Please design the pin for a friction hinge on an instrument's lid. It is pushed in from outside, once, and stays for life. Measured inward from the outer lug's outer face: outer lug 0 to 3.6 mm, lid knuckle 4.0 to 13.0, inner lug 13.4 to 17.0. Both lugs are plastic with 3.96 mm holes. Inside the knuckle, a rubber bush 8 mm long with a 3.8 mm bore must squeeze the pin and rub on it dry, with up to 0.3 N m, while the pin stands still in the lugs.

A bumper fitted later stands 2.0 mm outside the outer lug. If somebody leans on the opened lid, the knuckle pulls sideways with about 100 N. It's used outdoors. Two hinges per instrument make 10,000 pins a year.

A rubbing surface outdoors mustn't rust, or the friction changes, so I choose stainless steel 304. At this number the pin is cold headed from wire and tumbled, with no turning.

The shank is 4 mm: 0.04 mm over the lug holes and 0.2 mm over the bush's bore, which gives the squeeze. With 100 N in the middle of 13.4 mm between lug centres, bending is 335 N mm on 6.3 mm³, or 53 MPa, far below yield. The length of 16.5 mm reaches through most of the inner lug and ends 0.5 mm short of its far face. The tip tapers by 0.4 mm a side over 0.7 mm, to find the bush and the second hole.

A head 6 mm across and 1.2 mm thick stops it at the outer lug. That leaves 0.8 mm to the bumper, so the pin can't work its way out. A knurl rolled under the head keeps it from turning. A plain shank would have only the lugs' squeeze: about 13 MPa over 6 mm of grip, which with a friction of 0.2 holds 0.4 N m when new, but only 0.2 N m once half the squeeze has relaxed, and the bush can turn it with 0.3. So the knurl is 4.16 mm across its crests, to bite 0.1 mm a side into the outer lug, and 3 mm long, to end inside that lug. At the shank's surface 0.3 N m is 150 N. The 36 teeth bear on 36 × 0.1 × 3 = 10.8 mm² of plastic, so they press with 14 MPa, where a housing plastic such as PC-ABS yields near 50.

The part in CadQuery (millimetres):

```python
"""Hinge pin. z = 0 is the outer lug's outer face; z points outward, so the shank runs inward to -z."""

import cadquery as cq

PIN_D = 4
PIN_L = 16.5
PIN_HEAD = 6
PIN_HEAD_T = 1.2
KNURL_D = 4.16  # across the crests, which bite 0.1 a side into the outer lug's 3.96 hole
KNURL_L = 3  # ends inside the outer lug, which is 3.6 thick
KNURL_TEETH = 36

r, head = PIN_D / 2, PIN_HEAD / 2
crest = KNURL_D / 2
root = PIN_D - crest  # rolling sinks the grooves as far as it lifts the crests
core = root - 0.1  # lies hidden inside the knurl

# The knurl's toothed outline, drawn from its inner end up to the head.
knurl = cq.Workplane("XY", origin=(0, 0, -KNURL_L)).moveTo(crest, 0)
for i in range(1, 2 * KNURL_TEETH):
    knurl = knurl.polarLineTo(root if i % 2 else crest, i * 180 / KNURL_TEETH)
knurl = knurl.close().extrude(KNURL_L)

# A (radius, z) profile revolved about z.
result = (
    cq.Workplane("XZ")
    .polyline([
        (0, -PIN_L),
        (r - 0.4, -PIN_L),
        (r, 0.7 - PIN_L),
        (r, -KNURL_L),
        (core, -KNURL_L),
        (core, 0),
        (head, 0),
        (head, PIN_HEAD_T - 0.5),
        (head - 0.5, PIN_HEAD_T),
        (0, PIN_HEAD_T),
    ])
    .close()
    .revolve(360, (0, 0, 0), (0, 1, 0))
    .union(knurl)
)
```
